Needed: the wheel that takes a toy quadcopter's motor torque to its propeller. Heights are in mm above the ground, on the propeller shaft's axis.

- Pinion: 10 teeth, module 0.4, 20°, profile shift +0.3, 15 mm away, z 37.5 to 41.5. The ratio is 6.5, with about 0.12 backlash; the pinion's teeth are thinned by 0.04.
- Bush: top face z 37.1, on which the wheel rests.
- Shaft: 1.96 across, with a 2.0 knurl from z 38.2 to its top at 44.4.
- Tray: floor z 36.3, wall at radius 14.2.
- Propeller: its socket starts at z 42.3, 4.3 across at its narrowest. From z 47.2 to 49.8 it has two flats 3.55 apart. A 1.4 × 5 screw from above ends at z 46.
- 7 mN·m and 5,600 rpm at most; no lubrication.
- 400,000 a year.

The ratio gives 65 teeth. Their profile shift is −0.3, which balances the pinion's and keeps the 15 mm distance. The teeth are thinned by 0.08 mm, which with the pinion's 0.04 makes up the backlash. The tangential tooth force is only 7 / 13 = 0.54 N, so a face 2.2 mm wide in acetal, which runs dry, is ample.

Three spokes, 4.4 mm wide and 1.1 mm thick, keep the wheel light. Moulded through the central stem, the rim fills only by way of the spokes, so it gets a weld line midway between each two and can come out slightly three-lobed. The weld lines carry 0.54 N with ease, but no high spot of the rim may use up the 0.1 mm between the wheel's tips and the pinion's roots (15 − 13.28 − 1.62).

The stem is part of the wheel, so torque reaches the propeller through two flats 3.4 mm apart and not through the screw. A cone spreads its foot into the wheel. The 1.92 mm bore is 0.08 mm tight on the knurl. Above the shaft a 1.1 mm hole takes the propeller's screw. A short boss under the wheel rests on the bush and holds the teeth clear of the tray.

CAD program (CadQuery, mm):

```python
"""Gear."""

import math
import cadquery as cq

SCREW_D = 1.4
PILOT_D = 1.1
MODULE = 0.4
GEAR_TEETH = 65
SHIFT = 0.3
GEAR_THINNING = 0.08
GEAR_Z, GEAR_WIDTH, GEAR_RIM_R = 37.8, 2.2, 10.6
SPOKES, SPOKE_W, SPOKE_ANGLE = 3, 4.4, 30
SPOKE_T = 1.1
STEM_D, STEM_TOP, STEM_FLATS, FLAT_H = 4.2, 49.8, 3.4, 2.8  # the gear's stem drives the propeller
CONE_D, CONE_H = 6.4, 2
BUSH_L = 2
TUBE_TOP = 37
UPPER_BUSH_Z = TUBE_TOP + 0.1 - BUSH_L
THRUST_Z = UPPER_BUSH_Z + BUSH_L  # the gear's boss rests here
SHAFT_TOP = 44.4
KNURL_D = 2


def gear_outline(plane, teeth, shift, thinning):
    """Involute teeth of 20 degrees; the first points to +x."""
    pressure = math.radians(20)
    pitch_r = MODULE * teeth / 2
    base_r, tip_r, root_r = pitch_r * math.cos(pressure), pitch_r + MODULE * (1 + shift), pitch_r - MODULE * (1.25 - shift)
    thick = MODULE * (math.pi / 2 + 2 * shift * math.tan(pressure)) - thinning

    def flank(r, tooth, side):
        roll = math.acos(min(base_r / r, 1))
        angle = 2 * math.pi * tooth / teeth + side * (thick / 2 / pitch_r + math.tan(pressure) - pressure - math.tan(roll) + roll)
        return r * math.cos(angle), r * math.sin(angle)

    mid_r = (root_r + tip_r) / 2
    outline = plane.moveTo(*flank(root_r, 0, -1))
    for k in range(teeth):
        outline = (
            outline.threePointArc(flank(mid_r, k, -1), flank(tip_r, k, -1))
            .lineTo(*flank(tip_r, k, 1))
            .threePointArc(flank(mid_r, k, 1), flank(root_r, k, 1))
            .lineTo(*flank(root_r, k + 1, -1))
        )
    return outline.close()


def spoke_corner(r, side):
    """Where a spoke's edge meets radius r, for an opening centred on +x."""
    angle = side * (math.pi / SPOKES - math.asin(SPOKE_W / 2 / r))
    return r * math.cos(angle), r * math.sin(angle)


top, flats_z = GEAR_Z + GEAR_WIDTH, STEM_TOP - FLAT_H
gear_plane = cq.Workplane("XY", origin=(0, 0, GEAR_Z))
gear = gear_outline(gear_plane, GEAR_TEETH, -SHIFT, GEAR_THINNING).extrude(GEAR_WIDTH)

# openings between the spokes
hub_r = CONE_D / 2 + 0.6
opening = (
    gear_plane.moveTo(*spoke_corner(hub_r, -1))
    .lineTo(*spoke_corner(GEAR_RIM_R, -1))
    .threePointArc((GEAR_RIM_R, 0), spoke_corner(GEAR_RIM_R, 1))
    .lineTo(*spoke_corner(hub_r, 1))
    .threePointArc((hub_r, 0), spoke_corner(hub_r, -1))
    .close()
    .extrude(GEAR_WIDTH)
    .edges("|Z")
    .fillet(1.2)
)
for k in range(SPOKES):
    gear = gear.cut(opening.rotate((0, 0, 0), (0, 0, 1), SPOKE_ANGLE + (k + 0.5) * 360 / SPOKES))

# recess under the spokes
recess = gear_plane.circle(GEAR_RIM_R).circle(CONE_D / 2 - 0.4).extrude(GEAR_WIDTH - SPOKE_T)
gear = gear.cut(recess)

# boss and stem, with the flats
stem = (
    cq.Workplane("XZ")
    .polyline([
        (0, THRUST_Z),
        (STEM_D / 2, THRUST_Z),
        (STEM_D / 2, top),
        (CONE_D / 2, top),
        ((STEM_D + 0.1) / 2, top + CONE_H),
        ((STEM_D - 0.1) / 2, STEM_TOP),
        (0, STEM_TOP),
    ])
    .close()
    .revolve(360, (0, 0), (0, 1))
)
flat_y = (STEM_FLATS / 2 + STEM_D) / 2
flats = (
    cq.Workplane("XY", origin=(0, 0, flats_z))
    .pushPoints([(0, -flat_y), (0, flat_y)])
    .rect(2 * STEM_D, STEM_D - STEM_FLATS / 2)
    .extrude(FLAT_H)
)
gear = gear.union(stem.cut(flats))

# the shaft's bore and the hole for a thread-forming screw, each with its lead-in
bore = (
    cq.Workplane("XZ")
    .polyline([
        (0, THRUST_Z),
        ((KNURL_D + 0.4) / 2, THRUST_Z),
        ((KNURL_D - 0.08) / 2, THRUST_Z + 0.3),
        ((KNURL_D - 0.08) / 2, SHAFT_TOP),
        (PILOT_D / 2, SHAFT_TOP),
        (PILOT_D / 2, STEM_TOP - 0.25),
        ((SCREW_D + 0.1) / 2, STEM_TOP),
        (0, STEM_TOP),
    ])
    .close()
    .revolve(360, (0, 0), (0, 1))
)

result = gear.cut(bore)
```
